- Connects one lead of a bench gel tank to the customer's supply, at up to 200 V DC and 0.2 A.
- Datum: the front face of the hand grip.
- Ahead: a standard 4 mm socket, 4.0 mm bore, 19 mm deep.
- A bought lantern spring makes the contact. It has a 3.1 mm bore, is 11.6 mm long and starts 5.2 mm ahead of the datum. Its end rings are 0.3 mm thick. Six leaves bow out to 4.3 mm and press with about 3 N each in the socket. It opens for fitting.
- Behind the datum: a soft grip, 9.5 mm across, moulded round this part and its soldered lead. The tool shuts at the datum.
- Lead: 0.75 mm² conductor; its 4 mm jacket starts 20 mm behind the datum.
- Hand force: 6.5 N in, 5.4 N out.
- Wet hands, salt buffer, 4 to 40 °C.
- 10,000 a year.

Every feature lies on one axis, so the plug is turned from brass bar. Brass cuts and solders easily. Nickel plating covers it against salty hands.

The pin is 3.9 mm in a 4.0 mm socket and 19 mm long. A 0.7 mm chamfer leaves a 2.5 mm tip, which finds the bore from 0.75 mm off centre.

The bare pin can give a dangerous shock. Half out, it still makes contact, and 9.5 mm of brass at up to 200 V DC stands open to wet fingers; if only the other lead is plugged in, all 19 mm can be live through the buffer. Before it is made, the plug needs a sprung insulating sleeve that covers all 19 mm and slides back as the pin enters the socket. The brief leaves no room for one. The lead's jacket starts 20 mm behind the datum, so 19 mm of travel leaves 1 mm for the sleeve's guide, its closed spring and the shank's hold in the grip. Outside the grip, only soft rubber would hold the sleeve, and a hand could pull it off. A fixed sleeve would stop on the face of a plain socket.

The lead engineer must therefore choose, and this plug must not be made until then. A bought 4 mm plug with a sprung sleeve, rated for at least 200 V DC, can take the place of this part, its lantern spring and its moulded grip. Or the jacket can start about 40 mm behind the datum: 19 mm for the travel, 3 mm for the guide, 5 mm for the closed spring and 13 mm for the shank's hold and cup. The grip then needs a hollow 27 mm deep. The bought plug is recommended, since it leaves no sleeve to develop. Either way the sleeve's spring adds to the 6.5 N of hand force, and the brief must allow for it. The model below still has the bare pin, with neither the sleeve nor the room for its travel.

The spring sits on a neck 3.1 mm across and 12 mm long, with 0.4 mm of end play. The neck's shoulders are 0.4 mm high, so the 0.3 mm end rings can't catch on the socket.

The shank is 4.5 mm across, and its step gives the moulding tool a face to meet. It runs 20 mm back to the lead's jacket. A groove 1.5 mm wide and 0.4 mm deep locks it into the grip: 6.5 N on 5.2 mm² is 1.3 N/mm². The cup, 1.5 mm across and 3 mm deep, leaves room for solder round the conductor.

CAD program (build123d, mm):

```python
"""Plug."""

from math import radians, tan
from build123d import *

PIN_D = 3.9
PLUG_L = 19
NOSE_L = 2
NECK_D = 3.1
NECK_L = 12
TIP = 0.7
SHANK_D, SHANK_L, CUP_D, CUP_L, KEY_W, KEY_DEPTH = 4.5, 20, 1.5, 3, 1.5, 0.4  # inside the grip


def rise(length, angle):
    return length * tan(radians(angle))


def drill_point(d):
    return rise(d / 2, 90 - 118 / 2)


def turned(*outline):
    """A solid of revolution about Z from its (radius, z) corners."""
    with BuildPart() as body:
        with BuildSketch(Plane.XZ):
            Polygon(*outline, align=None)
        revolve(axis=Axis.Z)
    return body.part


def banana(length, root=0.0):
    """The corners of a 4 mm pin that rises from z = root, with the neck for its spring."""
    r, neck = PIN_D / 2, length - NOSE_L
    return [(r, root), (r, neck - NECK_L), (NECK_D / 2, neck - NECK_L), (NECK_D / 2, neck), (r, neck), (r, length - TIP), (r - TIP, length), (0, length)]


def keyed(r, z):
    """The corners of a groove from z up, by which a moulding holds on to a contact."""
    return [(r, z), (r - KEY_DEPTH, z), (r - KEY_DEPTH, z + KEY_W), (r, z + KEY_W)]


PLUG_KEY_Z = -SHANK_L / 2

r, cup = SHANK_D / 2, CUP_D / 2

result = turned((0, CUP_L - SHANK_L + drill_point(CUP_D)), (cup, CUP_L - SHANK_L), (cup, -SHANK_L), (r, -SHANK_L), *keyed(r, PLUG_KEY_Z), (r, 0), *banana(PLUG_L))
```
